Customers bolt their grippers to this piece, at the end of a small robot arm. The gripper pattern is ISO 9409-1-31.5-4-M5: four M5 threads and a 5 H7 pin hole on Ø31.5.

Behind it is a reducer's output face, z = 0. That has a Ø34 edge to centre on, which stands 2 mm out of the reducer's fixed case, six M3 threads on Ø20 (the first at 30° from the pin hole), and a 3 mm dowel on R14, opposite the pin hole, standing up 4 mm. An M5 grease plug on the axis must stay within reach.

Round it is a fixed cap with a Ø42 bore, ending at z = 7. Its lip seal, 40×47×4, lies at z = 3 to 7. The tool face is at z = 12.

It carries 5 kg, with moments up to 12 N m in bending and 7 N m in turning, and is handled with oily tools. 1,200 a year.

Grippers are changed often, so the M5 threads should be in steel, and the seal needs a track that lasts. That makes it a disc turned from C45, with a dark grey finish. As turned, C45 is too soft for the seal: it has about 200 HB, where a lip seal asks for 45 HRC, and its turning marks would pump grease. So the Ø40 must be plunge-ground, and the piece then nitrocarburised and the track polished. It is Ø40 all over, which is the seal's size, and stands 5 mm out of the cap.

A recess of Ø34, 1.5 mm deep, centres it on the reducer. The dowel sets its angle, so a replacement flange keeps the tool's zero.

The six M3 heads sink 7 mm below the tool face and leave 5 mm of steel under them. Their counterbores reach in to Ø14. The standard's centring bore of 20 would cut them away, so the bore is 12 H7, with 1 mm of wall left. It goes right through and gives access to the grease plug. Grippers that centre on 20 need an adapter.

The M5 holes are blind, so dirt can't get through them. The bore and the screw holes do open onto the joint with the reducer, so its faces need liquid gasket.

The part in FreeCAD (millimetres):

```python
"""Tool flange. Here z counts from the wrist's centre: the reducer's output face is at z = 68 and the tool face at z = 80."""

import math
import FreeCAD as App
import Part
from FreeCAD import Vector

WRIST = 80
LEAD = 0.5
PITCH = {2.5: 0.45, 3: 0.5, 4: 0.7, 5: 0.8, 6: 1, 8: 1.25, 10: 1, 12: 1}  # 10 and 12 are fine threads
CORE = {2.5: 2.05, 3: 2.5, 4: 3.3, 5: 4.2, 6: 5, 8: 6.8, 10: 9, 12: 11}
CLEAR = {2.5: 2.9, 3: 3.4, 4: 4.5, 5: 5.5, 6: 6.6}
FLANGE_D = 40
FLANGE_X = 68
TOOL_PCD, TOOL_BORE, FLANGE_DOWEL_R = 31.5, 12, 14
T_OUT_D = 34
T_OUT_PCD = 20


def place(x, y, z, flip=0):
    """A place at (x, y, z), turned by flip degrees about x."""
    return App.Placement(Vector(x, y, z), App.Rotation(Vector(1, 0, 0), flip))


def polar(r, angle):
    return r * math.cos(math.radians(angle)), r * math.sin(math.radians(angle))


def ring(z, pcd, count, start=0):
    """Places evenly round a bolt circle."""
    return [place(*polar(pcd / 2, start + 360 * k / count), z) for k in range(count)]


def spun(points):
    """The solid of revolution about z through (radius, z)."""
    wire = Part.makePolygon([Vector(r, 0, z) for r, z in points + points[:1]])
    solid = Part.Face(wire).revolve(Vector(0, 0, 0), Vector(0, 0, 1), 360)
    if solid.Volume < 0:
        solid.reverse()
    return solid


def holes(at, d, depth, through=False, m=0, thread=0, sink=(), point=140):
    """Drilled holes, each sunk along -z of its place; tapped to thread with m, reamed, or counterbored (diameter, depth)."""
    wide, deep = sink or (m, thread)
    points = [(0, 0)]
    if wide:
        points += [(wide / 2, 0), (wide / 2, -deep)]
    points += [(d / 2, -deep), (d / 2, -depth)]
    tip = 0 if through else d / 2 / math.tan(math.radians(point / 2))
    hole = spun(points + [(0, -depth - tip)])
    return [hole.transformed(p.toMatrix()) for p in at]


def tapped(at, m, engaged):
    """Blind threads for screws that go in so far."""
    thread = round(engaged + 1.6 * PITCH[m], 1)
    return holes(at, CORE[m], round(thread + 1.7 * PITCH[m], 1), m=m, thread=thread)


def clear(at, m, depth, sink=()):
    return holes(at, CLEAR[m], depth, True, sink=sink)


def make_tool_flange():
    start = FLANGE_X - 1.5
    outer, recess, bore = FLANGE_D / 2, T_OUT_D / 2, TOOL_BORE / 2

    # The turned shape, with every outside corner chamfered
    body = spun([
        (outer - LEAD, start), (outer, start + LEAD),
        (outer, WRIST - LEAD), (outer - LEAD, WRIST),
        (bore + LEAD, WRIST), (bore, WRIST - LEAD),
        (bore, FLANGE_X + LEAD), (bore + LEAD, FLANGE_X),
        (recess, FLANGE_X), (recess, start + LEAD), (recess + LEAD, start),
    ])

    flange_screws = ring(WRIST, T_OUT_PCD, 6, 30)
    flange_dowel = place(-FLANGE_DOWEL_R, 0, FLANGE_X, 180)
    tools = clear(flange_screws, 3, WRIST - FLANGE_X, (6, 7))
    tools += tapped(ring(WRIST, TOOL_PCD, 4, 45), 5, 7)
    tools += holes([place(TOOL_PCD / 2, 0, WRIST)], 5, 7.5)
    tools += holes([flange_dowel], 3.02, 5)
    return body.cut(tools)


result = make_tool_flange()
Part.show(result)
```
